The underside of a micro servo needs a cover, 50,000 a year, that keeps dust out and the control board in place; heights are from the servo's base and x from its centre. It meets the 36 x 15 mm rim of the middle shell, whose wall is 1.1 mm and whose four screw posts fill the corners to 3.3 mm from each outer side, at z=1.6, and is held by four 1.6 mm screws at x=±16.3, y=±5.8 with heads 2.8 mm across and 0.8 mm high that may not stand below z=0. Above it are a 12 mm motor can at x=-9.25, down to z=1.85 with a tail to z=1.25, a board with its underside at z=5 that rests upward against ribs at x=1.73 and 11.67, and a grommet flange 7.8 mm wide that reaches down to z=1 at x=15.7 to 16.9.

Only 1.25 mm lies between the base and the motor's tail, so the floor is 1 mm thick and leaves 0.25 mm of air. Glass-filled nylon, injection moulded, keeps such a thin plate stiff.

A lip 0.8 mm high and 0.85 mm thick enters the middle shell with 0.04 mm of play on each side and centres the cover. It is cut away for 6 mm beside the motor, where it would meet the can, and along the grommet's end. A pocket down to the floor takes the grommet's flange.

Four posts rise under the board's ribs and end at z=4.85. They leave 0.15 mm, so the board cannot drop far and is not bent when the screws are tightened. The corners are notched 0.8 mm deep for the screw heads, which then lie flush, with 0.8 mm of plastic left beneath each head to clamp.

The model, in CadQuery:

```python
"""Bottom cover."""

import cadquery as cq

LENGTH = 36
WIDTH = 15
CORNER_R = 1
DRAFT = 0.5
COVER_TOP = 1.6  # lower seam
MIDDLE_WALL = 1.1
FLOOR = 1
RIB_T = 0.9
LIP_H, LIP_T, LIP_PLAY = 0.8, 0.85, 0.04  # lips that locate the three case pieces, play on each side
LEAD_IN = 0.3
EDGE_R = 0.3
SCREW_HEAD_H = 0.8
SCREW_INSET, POST_R = 1.7, 1.6
SCREW_CLEAR_D = 1.8
FAST_CENTRES, LAST_CENTRES = 6.85, 9.1
OUTPUT_X = 6.7
CENTRE_X = OUTPUT_X - LAST_CENTRES  # gear pin between the motor and the output shaft
MOTOR_X = CENTRE_X - FAST_CENTRES  # the motor's axis
MOTOR_D = 12
POT_SIDE = 9
POT_PLAY = 0.04
POCKET_RIBS_X = [OUTPUT_X + side * (POT_SIDE + POT_PLAY + RIB_T) / 2 for side in (-1, 1)]
BOARD_Z = 5
BOARD_REST_Y, BOARD_POST_L, BOARD_PLAY = 5.3, 1.2, 0.15
NECK_W = 5.8
NECK_H = 3
INNER_FLANGE_RIM = 1
SCREW_PLACES = [(x * (LENGTH / 2 - SCREW_INSET), y * (WIDTH / 2 - SCREW_INSET)) for x in (-1, 1) for y in (-1, 1)]


def level(z, x=0):
    return cq.Workplane("XY", origin=(x, 0, z))


def rounded_rect(length, width, radius):
    return cq.Sketch().rect(length, width).vertices().fillet(radius).reset()


def chamber_outline(wall, inset=0.0):
    """The inside of the case between its four screw posts."""
    post = 2 * (SCREW_INSET + POST_R + inset)
    return (
        cq.Sketch()
        .rect(LENGTH - 2 * (wall + inset), WIDTH - 2 * (wall + inset))
        .rarray(LENGTH, WIDTH, 2, 2)
        .face(rounded_rect(post, post, POST_R + inset), mode="s")
        .reset()
    )


notch = 2 * (SCREW_INSET + POST_R)
cover = (
    level(COVER_TOP)
    .placeSketch(rounded_rect(LENGTH, WIDTH, CORNER_R))
    .extrude(-COVER_TOP, taper=DRAFT)
    .faces("<Z")
    .edges()
    .fillet(EDGE_R)
)

# corner notches for the screw heads
notches = cq.Sketch().rarray(LENGTH, WIDTH, 2, 2).face(rounded_rect(notch, notch, POST_R)).reset()
cover = cover.cut(level(0).placeSketch(notches).extrude(SCREW_HEAD_H, taper=DRAFT))

# lip, relieved for the motor and the grommet
lip = (
    level(COVER_TOP)
    .placeSketch(chamber_outline(MIDDLE_WALL, LIP_PLAY))
    .extrude(LIP_H, taper=2 * DRAFT)
    .faces(">Z")
    .edges()
    .chamfer(LEAD_IN)
)
cover = (
    cover.union(lip)
    .cut(level(FLOOR).placeSketch(chamber_outline(MIDDLE_WALL, LIP_PLAY + LIP_T)).extrude(COVER_TOP + LIP_H))
    .cut(level(COVER_TOP, MOTOR_X).rect(MOTOR_D / 2, WIDTH).extrude(LIP_H))
    .cut(
        level(FLOOR, LENGTH / 2 - MIDDLE_WALL - POST_R / 2)
        .rect(POST_R, NECK_W + 2 * INNER_FLANGE_RIM + 0.2)
        .extrude(NECK_H)
    )
    .cut(level(COVER_TOP, LENGTH / 2 - MIDDLE_WALL).rect(2 * POST_R, WIDTH).extrude(LIP_H))
)

# posts that hold the board on its ribs
posts = (
    level(FLOOR)
    .pushPoints([(x, side * (BOARD_REST_Y + 0.3)) for x in POCKET_RIBS_X for side in (-1, 1)])
    .rect(RIB_T + 0.1, BOARD_POST_L)
    .extrude(BOARD_Z - BOARD_PLAY - FLOOR, taper=DRAFT)
)
cover = cover.union(posts)

screw_holes = level(COVER_TOP).pushPoints(SCREW_PLACES).circle(SCREW_CLEAR_D / 2).extrude(-COVER_TOP)
result = cover.cut(screw_holes)
```
